We need 200 ribs a year for a drone's outer wing, to stand just inboard of the aileron servo and hold the section there. The chord is 238 mm, 12.8% thick and 3.8% cambered, under skins of 0.8 and 0.75 mm. All positions are from the leading edge. An 18 mm spar tube passes at 52 mm, 7 mm above the chord line. Three 2 mm stringers stand from skin to skin. Two cross the rib at 42 and 76 mm, at 8° and 4.5° to square, each slotted from below so that only its top 4 mm passes over the rib, and the third ends against the rib at 126 mm. A spanwise web has its front face at 170 mm. Seam tape covers the inside of the nose for 8 mm. A 3 mm servo lead with a plug of 8 × 3 mm is threaded through at about 98 mm. The rib gathers the lift of 212 mm of span: at 3 g, about 42 N.

With only 42 N to pass into the spar, shape matters more than strength. Laser-cut 3 mm plywood gives a true outline and a wide enough edge for glue.

The rib runs from 10 mm behind the leading edge, clear of the tape, to the face of the web, where it is cut square for a butt joint. The spar hole is 18.7 mm, so that the tube, which runs aslant with the sweep, still slides through.

The two notches are 4 mm deep. They are 2.65 and 2.44 mm wide, more than the stringers' 2 mm, because these cross a 3 mm rib at an angle.

Two windows save mass. The front one, 34 × 16 mm, lies round the servo lead and passes its plug. The rear one is 28 × 10 mm. The 14 mm of wood between them is where the third stringer ends, so it has something to be glued to.

CAD program (CadQuery, mm):

```python
"""Inner servo rib. X runs aft, with the leading edge at x = 72.1: take that from an x to get its place behind the leading edge. Z is up from the chord line."""

import math
import cadquery as cq

BOND = 0.2  # glue line
THIN_PLY = 2
PLY = 3
PLAY = 0.2  # of a tab in its slot
NOSE_TAPE = 8
LEADING_X, LEADING_SWEEP = -90, 0.142  # where the edge would meet the centre line, and mm aft for each mm of span
TRAILING_X, TRAILING_SWEEP = 276, 0.03
WING_FOIL = (0.128, 0.038)  # thickness and camber as shares of the chord
EDGE = 1.2  # half the thickness of a trailing edge
OUTER_SKIN = {1: 0.8, -1: 0.75}  # above and below the chord; lift compresses the upper skins, so they are thicker
SKIN_GLUE = 0.12  # from a skin to the edge of a rib, a stringer or a frame
OUTER_SPAR = (52, 18, 16)  # behind the leading edge, outside, bore
OUTER_RIBS = {"Root": 576.1, "Inner aileron": 875, "Inner servo": 1140, "Outer servo": 1300, "Tip": 1532}
AHEAD_OF_SPAR = LEADING_X + OUTER_SPAR[0] - (OUTER_SPAR[1] + THIN_PLY) / 2 - 0.2
STRINGERS = {"Leading": [(AHEAD_OF_SPAR + LEADING_SWEEP * y, y) for y in (OUTER_RIBS["Root"], OUTER_RIBS["Tip"])],
             "Servo": [(127, OUTER_RIBS["Inner aileron"]), (160, OUTER_RIBS["Outer servo"])]}
LAP = 4
FLAP_CHORD = 57
TAPE_WIDTH = 16  # aramid hinge strip


class Foil:
    """One aerofoil section. side is 1 above the chord and -1 below it; heights count away from the chord."""

    def __init__(self, nose, tail):
        self.nose, self.tail, self.chord = nose, tail, tail - nose

    def height(self, x, side):
        s, (thick, camber) = max((x - self.nose) / self.chord, 0), WING_FOIL
        half = 5 * thick * (0.2969 * math.sqrt(s) - 0.126 * s - 0.3516 * s**2 + 0.2843 * s**3 - 0.1036 * s**4)  # NACA four-digit
        mean = camber * ((0.8 * s - s * s) / 0.16 if s < 0.4 else (0.2 + 0.8 * s - s * s) / 0.36)
        return self.chord * (half + side * mean) + EDGE * math.sqrt(s)

    def under(self, t, side, wall):
        """The point that lies wall under the surface; t runs from 0 at the nose to 1 at the tail."""
        x, x2 = (self.nose + self.chord * v * v for v in (t, t + 1e-5))
        dx, dz = x2 - x, self.height(x2, side) - self.height(x, side)
        length = math.hypot(dx, dz)
        return x + wall * dz / length, self.height(x, side) - wall * dx / length

    def points(self, side, wall, end, count, more=0):
        first = next(k / 200 for k in range(200) if self.under((k + 1) / 200, side, wall)[1] > 0)
        last = math.sqrt((end - self.nose) / self.chord)
        return [self.under(first + (last - first) * k / count, side, wall + more * (1 if k > 5 else 0.66 if k else 0)) for k in range(count + 1)]

    def whole(self, wall, more, end):
        """The points of the whole outline. more is added to the wall below, toward the tail."""
        upper, lower = ([(x, side * z) for x, z in self.points(side, wall, end, 14, more * (side < 0))] for side in (1, -1))
        return upper[:0:-1] + lower

    def middle(self, x):
        return (self.height(x, 1) - self.height(x, -1)) / 2

    def lining(self, x):
        """The z up to which a stringer reaches."""
        rise = self.height(x + 0.5, 1) - self.height(x - 0.5, 1)
        return self.height(x, 1) - (OUTER_SKIN[1] + SKIN_GLUE) * math.hypot(1, rise)


def wing(y):
    return Foil(LEADING_X + LEADING_SWEEP * y, TRAILING_X + TRAILING_SWEEP * y)


def outer_spar_at(y):
    """The outer spar runs parallel to the leading edge, from mean line to mean line."""
    root, tip = OUTER_RIBS["Root"], OUTER_RIBS["Tip"]
    (x0, z0), (x1, z1) = [(foil.nose + OUTER_SPAR[0], foil.middle(foil.nose + OUTER_SPAR[0])) for foil in (wing(root), wing(tip))]
    share = (y - root) / (tip - root)
    return x0 + (x1 - x0) * share, z0 + (z1 - z0) * share


WEB_AHEAD = TAPE_WIDTH / 2 + 0.4  # from the hinge to the rear web

name = "Inner servo"
windows = [(154, 188), (202, 230)]

y = OUTER_RIBS[name]
foil = wing(y + PLY / 2)

# A rib stops short of the seam tape and of the rear web
start = foil.nose + NOSE_TAPE + 2
end = wing(y - PLY / 2).tail - FLAP_CHORD - WEB_AHEAD - PLY - 0.1

outline = foil.whole(OUTER_SKIN[1] + SKIN_GLUE, OUTER_SKIN[-1] - OUTER_SKIN[1], end + 2)
body = (
    cq.Workplane("XZ")
    .spline(outline, parameters=list(range(len(outline))))
    .close()
    .extrude(PLY / 2, both=True)
    .intersect(cq.Workplane("XY").box(end - start, 2 * PLY, 100).translate(((start + end) / 2, 0, 0)))
)

spar_x, spar_z = outer_spar_at(y)
body = body.cut(
    cq.Workplane("XZ", origin=(spar_x, 0, spar_z)).circle((OUTER_SPAR[1] + 0.7) / 2).extrude(PLY, both=True)
)

# windows: from x to x, on the mean line
for a, b in windows:
    high = round(min(foil.height(x, 1) + foil.height(x, -1) for x in (a + 4, b - 4))) - 13
    body = body.cut(
        cq.Workplane("XY")
        .box(b - a, 2 * PLY, high)
        .edges("|Y")
        .fillet(min(high / 2 - 0.5, 6))
        .translate(((a + b) / 2, 0, foil.middle((a + b) / 2)))
    )

# The slots in the top edge of a rib for the stringers that cross it
for (x0, y0), (x1, y1) in STRINGERS.values():
    lean = (x1 - x0) / (y1 - y0)
    x = x0 + lean * (y - y0)
    long = THIN_PLY * math.hypot(1, lean) + PLY * abs(lean) + PLAY
    body = body.cut(cq.Workplane("XY").box(long, 2 * PLY, 2 * LAP).translate((x, 0, wing(y).lining(x))))

result = body
```
